A pump's controller is built on a bent sheet pan, which carries the keypad on a sloping front panel. Design the cover for its sides and top. Datum: the pan's underside and front face.

- Pan: 249 mm deep. Its side flanges have outer faces 267 mm apart, with M4 nuts 18 and 231 mm back, 15 mm up.
- Panel: starts 19 mm up and rises at 53° to an edge 69.8 mm back and 111.6 mm up. It must stay open to the user.
- Rear wall: 112.2 mm high, with sockets that stay free.
- Below: the pump's case, 8 mm under the pan.
- Width: the bench gap is 320 mm.
- Drips of water, ethanol or solvent may fall on it and should not get in at the top.
- It must come off with hand tools, for repairs.
- 400 a year, from a sheet metal shop without press tools.

One sheet with two bends covers both sides and the top, and needs no tools beyond the laser and the brake. I use 1.5 mm DC01 steel, painted. It goes over the pan's flanges and is held by four M4 screws through 4.8 mm holes, well away from the bends.

It is 268 mm wide inside, 1 mm more than the pan over its flanges. At 267 mm there would be no play, and paint on the four faces, at about 0.07 mm each, would make it some 0.3 mm tight. With the extra millimetre the hood drops on with about 0.7 mm of play, which the screws draw in.

The sides are cut at 53° like the panel, but stand about 4 mm proud of it, which covers the panel's side edges. The slope stops 3 mm below the top, where the bend begins. From there the cut runs straight up, so no slanting edge has to go round the bend.

The top has no openings. It reaches about 6 mm forward over the panel's upper edge, so a drip falls on the panel's face and not into the seam. At the rear it passes the pan's wall by 3 mm.

The sides end 3 mm below the pan's underside, which hides its edge and still leaves 5 mm above the case.

The model, in FreeCAD:

```python
"""Controller hood.

y = 0 is its front edge, 3 mm ahead of the pan's front face, and z = 0 its lower edge, 3 mm below the pan's underside.
CTL_SKIRT, CTL_TOP, HOOD_KNEE and the screws' heights count from the bench, 143 mm below the pan's underside.
"""

import math

import FreeCAD as App
import Part
from FreeCAD import Vector

CLEAR = {3: 3.4, 4: 4.5, 5: 5.5, 6: 6.6, 8: 9}
WIDTH = 271  # 268 inside, 1 mm more than the pan over its flanges, for paint and play
SHEET = 1.5
CTL_SKIRT = 140
CTL_TOP = 257
CTL_DEPTH = 255
SLOPE = 53
HOOD_KNEE = 165
HOOD_SCREWS = [(21, 158), (234, 158)]


def rounded_block(width, height, radius):
    """A block along y, centred on x, with its two long top edges rounded."""
    block = Part.makeBox(width, CTL_DEPTH, height, Vector(-width / 2, 0, 0))
    edges = [e for e in block.Edges
             if e.CenterOfMass.z > height - 0.01 and abs(e.CenterOfMass.x) > width / 2 - 0.01]
    return block.makeFillet(radius, edges)


height, knee = CTL_TOP - CTL_SKIRT, HOOD_KNEE - CTL_SKIRT
eave = height - 2 * SHEET
brow = (eave - knee) / math.tan(math.radians(SLOPE))

hood = rounded_block(WIDTH, height, 2 * SHEET)
hood = hood.cut(rounded_block(WIDTH - 2 * SHEET, height - SHEET, SHEET))

profile = [(0, knee), (brow, eave), (brow, height), (0, height), (0, knee)]
front = Part.Face(Part.makePolygon([Vector(-WIDTH, y, z) for y, z in profile]))
hood = hood.cut(front.extrude(Vector(2 * WIDTH, 0, 0)))

for y, z in HOOD_SCREWS:
    hood = hood.cut(Part.makeCylinder((CLEAR[4] + 0.3) / 2, 2 * WIDTH,
                                      Vector(-WIDTH, y, z - CTL_SKIRT), Vector(1, 0, 0)))

result = hood
Part.show(result)
```
